Two 4 mm plates in a robot's forearm hold a pack of motor cylinders between them. When the hand grips, its tendons pull the plates together. Props in the middle of the span must keep them apart, and tie them together when the load reverses.

- Distance between the plates' inner faces: 133 mm.
- An M2.5 x 10 screw comes through a 2.7 mm hole in each plate, on the prop's axis.
- Compression: 1,100 N each.
- The nearest cylinders leave a round space of 6 mm, over the whole length.
- 40,000 a year.
- Light, as the robot's arm carries it.

A slender prop fails by buckling, so the diameter comes first. At 5 mm, with both ends clamped flat, it buckles at 4π² x 71,000 x 30.7 / 133² = 4,900 N. Even if the ends could tilt freely, 1,200 N would remain, still above the load. At 4 mm that second figure drops to 500 N, and 6 mm would fill the space between the cylinders.

The ends are tapped M2.5, 7 mm deep, for the 6 mm of screw that passes the plate. The most loaded spot is the end face, between its chamfer and the plate's 2.7 mm hole: 1,100 N / 10.9 mm² = 101 MPa, which 7075-T6 bears easily.

It is turned from bright 5 mm bar, whose skin stays as it is. Both ends are alike, so one program faces, drills and taps each of them, and the prop can't be fitted the wrong way round.

The model, in build123d:

```python
"""Pillar."""

from build123d import *

DECK_Z = 59
GUIDE_Z = 196
PLATE_T = 4
PILLAR_D = 5
PILLAR_THREAD = (2.5, 7)


def turned(*profile):
    """A round piece about z from its outline of (diameter, z)."""
    with BuildPart() as piece:
        with BuildSketch(Plane.XZ):
            Polygon(*[(d / 2, z) for d, z in profile], align=None)
        revolve(axis=Axis.Z)
    return piece.part


(d, depth), length = PILLAR_THREAD, GUIDE_Z - DECK_Z - PLATE_T
end = [(0, depth + 2), (d - 0.45, depth + 1.6), (d - 0.45, depth), (d, depth), (d, 0), (PILLAR_D - 0.4, 0), (PILLAR_D, 0.2)]

result = turned(*end, *[(d, length - z) for d, z in end[::-1]])
```
